- The part surrounds a small three-pole breaker on a mains panel, covers its fixing screws and shields its handles, which are up when on. A knock from above would switch it off.
- Datum: breaker's centre on the panel face; u right, v up, in mm.
- The breaker's front, 57 x 27, stands 4 proud.
- A bar 7 in diameter ties the handles. When on, it reaches v 13.2 and stands 16.3 off the panel; when off, it lies as far below the centre. It is 49 long over its rivet heads.
- Fixing screws: heads 2.4 high at u ±19, v ±21.
- Panel threads: M4 at u ±39.5, v 1.
- Neighbours leave u −50 to 65 and v −56 to 44.
- It must need a tool to come off.
- 2,000 a year, indoors.

A knock from above is the risk, so the guard has a hood over the raised handles. It stands 7 mm out from the guard's face, 15 from the panel, and covers all but the last 1.3 mm of the tie bar. The bar passes 1 mm below it. The hood's cheeks slope back, so the lower half of the opening stays free for a finger.

The rest is a tray 96 x 77 mm and 8 deep with 2 mm walls, which covers the four fixing screws. Its opening, 58.2 x 28.2 mm at the back, leaves 0.6 mm round the breaker's front.

I mould it in flame-retardant ABS, since it sits on a mains panel. The opening widens by 0.36 mm toward the front. One mould half can therefore form it, underside of the hood included, and no slide is needed.

Two M4 screws hold it. Each passes through a boss that stands on the panel, so the face isn't pressed in.

CAD program (FreeCAD, mm):

```python
"""Control guard. The breaker's centre lies at x = -175, y = 580, and the panel's face at z = 0; x runs along u and y along v."""

import FreeCAD as App
import Part
from FreeCAD import Vector
from math import radians, sqrt, tan

ROOT_R = 0.8
TRAY_DRAFT = 1.5
TRAY_EDGE_R = 1
TRAY_CORNER_R = (2, 1)
CONTROL_AT = (-175, 580)
CONTROL_WINDOW = (58, 28)
GUARD_H, GUARD_WALL = 8, 2
CONTROL_GUARD = (-223, -127, 542, 619)
CLEAR = 4.8
SCREWS = [Vector(CONTROL_AT[0] + side * 39.5, 581, 0) for side in (-1, 1)]


def oblong(u0, u1, v0, v1, z, radius=0):
    """A rectangular wire at height z, with rounded corners if a radius is given."""
    if not radius:
        return Part.makePolygon([Vector(u0, v0, z), Vector(u1, v0, z), Vector(u1, v1, z), Vector(u0, v1, z), Vector(u0, v0, z)])
    r, m = radius, radius * (1 - sqrt(0.5))
    return Part.Wire([
        Part.LineSegment(Vector(u0 + r, v0, z), Vector(u1 - r, v0, z)).toShape(),
        Part.Arc(Vector(u1 - r, v0, z), Vector(u1 - m, v0 + m, z), Vector(u1, v0 + r, z)).toShape(),
        Part.LineSegment(Vector(u1, v0 + r, z), Vector(u1, v1 - r, z)).toShape(),
        Part.Arc(Vector(u1, v1 - r, z), Vector(u1 - m, v1 - m, z), Vector(u1 - r, v1, z)).toShape(),
        Part.LineSegment(Vector(u1 - r, v1, z), Vector(u0 + r, v1, z)).toShape(),
        Part.Arc(Vector(u0 + r, v1, z), Vector(u0 + m, v1 - m, z), Vector(u0, v1 - r, z)).toShape(),
        Part.LineSegment(Vector(u0, v1 - r, z), Vector(u0, v0 + r, z)).toShape(),
        Part.Arc(Vector(u0, v0 + r, z), Vector(u0 + m, v0 + m, z), Vector(u0 + r, v0, z)).toShape(),
    ])


def drafted(first, second):
    """A solid with straight sides between two wires."""
    return Part.makeLoft([first, second], True, True)


def tray_body(edge, skin, height, corner_r, edge_r):
    """A drafted block, set in from the edge by skin, with its top edges rounded."""
    u0, u1, v0, v1 = edge
    lean = height * tan(radians(TRAY_DRAFT))
    by = skin + lean
    body = drafted(
        oblong(u0 + skin, u1 - skin, v0 + skin, v1 - skin, 0, corner_r),
        oblong(u0 + by, u1 - by, v0 + by, v1 - by, height, corner_r - lean),
    )
    return body.makeFillet(edge_r, [e for e in body.Edges if e.CenterOfMass.z > height - 0.01])


def tray(edge, depth, wall, spots):
    """A moulded cover with a drafted rim, and a boss under each screw."""
    outer = tray_body(edge, 0, depth, TRAY_CORNER_R[0], TRAY_EDGE_R)
    inner = tray_body(edge, wall, depth - wall, TRAY_CORNER_R[1], wall / 4)
    body = outer.cut(inner)
    for spot in spots:
        body = body.fuse(Part.makeCone(4.3, 4.5, depth - wall, spot))
    body = body.removeSplitter()
    roots = [spot + Vector(0, 0, depth - wall) for spot in spots]
    body = body.makeFillet(ROOT_R, [e for e in body.Edges if any(e.CenterOfMass.distanceToPoint(root) < 0.01 for root in roots)])
    for spot in spots:
        body = body.cut(Part.makeCone(CLEAR / 2 + 0.1, CLEAR / 2, depth, spot))
    return body


def window(spot, size, z, radius=0):
    return oblong(spot[0] - size[0] / 2, spot[0] + size[0] / 2, spot[1] - size[1] / 2, spot[1] + size[1] / 2, z, radius)


(y, z), (width, height), reach = CONTROL_AT, CONTROL_WINDOW, 7
left, right, brow = y - width / 2, y + width / 2, z + height / 2

guard = tray(CONTROL_GUARD, GUARD_H, GUARD_WALL, SCREWS)

# hood over the raised handles
hood = drafted(
    oblong(left - 3, right + 3, brow - 12, brow + 3, GUARD_H),
    oblong(left - 2.7, right + 2.7, brow - 3, brow + 2.7, GUARD_H + reach),
)
guard = guard.fuse(hood).removeSplitter()
foot = [
    e for e in guard.Edges
    if abs(e.CenterOfMass.z - GUARD_H) < 0.01
    and left - 3.01 < e.CenterOfMass.x < right + 3.01
    and brow - 12.01 < e.CenterOfMass.y < brow + 3.01
]
guard = guard.makeFillet(ROOT_R, foot)

guard = guard.cut(drafted(
    window(CONTROL_AT, CONTROL_WINDOW, 0, ROOT_R),
    window(CONTROL_AT, (width + 0.6, height + 0.6), GUARD_H + reach, ROOT_R),
))

result = guard
Part.show(result)
```
